Design the landing leg for one side of a 74 g toy drone; the same piece serves both sides.

Measure from the mouth of the front seat, which is 33.5 mm above the floor. The rear seat is 57.6 mm behind it at the same height. Both are round holes, 4.40 mm at the mouth, narrowing by 0.6° a side, 3 mm deep. Beside each, level with the mouth, is a flat boss piloted for a 1.7 mm tapping screw, 1.9 mm inboard and 4.0 mm toward the other seat.

The ground contacts should lie at least 13 mm outboard of the seats, for a steady stance, and the piece must not rock on an uneven floor. A hard landing puts 6.8 N up into one contact. It will be dropped and stepped on, so it should bend before it breaks. Moulds here may have one side slide. Quantity: 100,000 a year.

One bowed rod joins both legs. Its middle arches 8 mm upward, so only the two ends touch the floor. PP is chosen because it bends where a stiffer plastic would snap.

The legs swing out 14.8 mm. At the top the landing load gives 6.8 × 14.8 = 101 N mm, and a 4.4 mm round (8.4 mm³) carries that at 12 MPa, against a yield near 30. Lower down the lever shrinks, so the rod thins to 3.8 mm.

Each leg ends in a peg that enters its seat by 2.8 mm, tapered like the hole and a few hundredths of a millimetre smaller. A 2 mm tab beside it takes the screw and stops the peg from pulling out. The tab is the weak point, expected to yield near 12 N a foot.

The rod's widest line follows the swing, so the mould opens sideways along it. The one slide forms the pegs and tabs.

CAD program (CadQuery, mm):

```python
"""Skid. The origin lies midway between the two pegs, level with their tips, 2.8 mm above the mouths of the seats; x points outboard, z up."""

import math
import cadquery as cq

SEAM = 43  # height above the floor of the seam between the drone's two shells; SKID_TOP, the pegs' tips, is measured from it
SKID_HALF = 28.8
SKID_TOP, SKID_OUT, SKID_RAKE = -6.7, 14.8, 6
ROD_D, PEG_D = 3.8, 4.4
SKID_DROP = SEAM + SKID_TOP - ROD_D / 2
SKID_CORNER, SKID_BOW = 6.3, 8
LEG = [(-2, 0), (5, 0), (10, 1), (15, 4.6), (20, 9.6), (28, SKID_OUT), (38, SKID_OUT)]  # drop, swing
PEG_L = 2.8
PEG_DRAFT = 0.6
TAB_L, TAB_W, TAB_T, TAB_TURN = 4.4, 4, 2, 25  # beside each leg, screwed to the arm from below
LARGE_SCREW = (1.7, 6)
SCREW_PLAY = 0.3


def between(rows, x):
    """The row at x, on curves that pass through the given rows and never overshoot them."""
    rates = [[(v - u) / (b[0] - a[0]) for u, v in zip(a, b)] for a, b in zip(rows, rows[1:])]
    slopes = [rates[0], *([2 * p * q / (p + q) if p * q > 0 else 0 for p, q in zip(a, b)] for a, b in zip(rates, rates[1:])), rates[-1]]
    k = min(max(sum(r[0] <= x for r in rows) - 1, 0), len(rows) - 2)
    h = rows[k + 1][0] - rows[k][0]
    t = (x - rows[k][0]) / h
    return [(1 + 2 * t) * (1 - t) ** 2 * a + t * (1 - t) ** 2 * h * p + t * t * (3 - 2 * t) * b + t * t * (t - 1) * h * q
            for a, b, p, q in zip(rows[k], rows[k + 1], slopes[k], slopes[k + 1])][1:]


def steps(a, b, count):
    return [a + (b - a) * k / count for k in range(count + 1)]


def polar(r, angle):
    return r * math.cos(math.radians(angle)), r * math.sin(math.radians(angle))


TAB_IN, TAB_BACK = polar(TAB_L, 90 - TAB_TURN)


def skid_path():
    """The rod seen from the side (y, drop), from the top of one leg to the top of the other."""
    knee, flat = SKID_DROP - SKID_CORNER, SKID_HALF + SKID_RAKE - SKID_CORNER
    rake = [(0, 0), (PEG_L + TAB_T, 0), (knee - 0.5, SKID_RAKE), (SKID_DROP, SKID_RAKE)]
    half = [(SKID_HALF + between(rake, drop)[0], drop) for drop in steps(0, knee, 16)]
    half += [(flat + SKID_CORNER * math.cos(t), knee + SKID_CORNER * math.sin(t)) for t in steps(0, math.pi / 2, 5)[1:]]
    half += [(y, SKID_DROP - SKID_BOW * math.cos(math.pi / 2 * y / flat) ** 2) for y in steps(flat, 0, 14)[1:]]
    return half + [(-y, drop) for y, drop in half[-2::-1]]


def skid_rod():
    """Round sections whose widest line follows the legs' swing, so that the rod draws along x."""
    path, sections = skid_path(), []
    swing = lambda drop: between(LEG, drop)[0]
    root = PEG_L + TAB_T
    thickness = [(0, PEG_D - 2 * root * math.tan(math.radians(PEG_DRAFT))), (root, PEG_D), (8, PEG_D), (22, ROD_D), (38, ROD_D)]
    for k, (y, drop) in enumerate(path):
        way = (cq.Vector(*path[min(k + 1, len(path) - 1)]) - cq.Vector(*path[max(k - 1, 0)])).normalized()
        r, slope = between(thickness, drop)[0] / 2, swing(drop + 0.5) - swing(drop - 0.5)
        ring = []
        for turn in range(0, 360, 45):
            out, across = polar(r, turn)
            across /= math.hypot(1, slope * way.x)
            low = drop - across * way.x
            ring.append(cq.Vector(swing(low) + out * math.hypot(1, slope), y + across * way.y, -low))
        turning = [(ring[2] - ring[6]) * (sign * math.pi / 8) for sign in (1, -1)]
        sections.append(cq.Wire.assembleEdges([
            cq.Edge.makeSpline(ring[:5], tangents=turning, parameters=list(range(5)), scale=False),
            cq.Edge.makeSpline([*ring[4:], ring[0]], tangents=turning[::-1], parameters=list(range(5)), scale=False),
        ]))
    return cq.Workplane(obj=cq.Solid.makeLoft(sections))


def skid_tabs():
    tabs = cq.Workplane("XY")
    for end in (-1, 1):
        screw = (-TAB_IN, end * (SKID_HALF - TAB_BACK))
        tab = (
            cq.Workplane("XY", origin=(0, 0, -PEG_L))
            .pushPoints([(-TAB_IN / 2, end * (SKID_HALF - TAB_BACK / 2))])
            .slot2D(TAB_L + TAB_W, TAB_W, end * (90 - TAB_TURN))
            .extrude(-TAB_T)
        )
        hole = (
            cq.Workplane("XY", origin=(0, 0, -PEG_L))
            .pushPoints([screw])
            .circle((LARGE_SCREW[0] + SCREW_PLAY) / 2)
            .extrude(-TAB_T)
        )
        tabs = tabs.add(tab.cut(hole))
    return tabs


def make_skid():
    skid = skid_rod()
    for tab in skid_tabs().vals():
        skid = skid.union(cq.Workplane(obj=tab))
    return skid


result = make_skid()
```
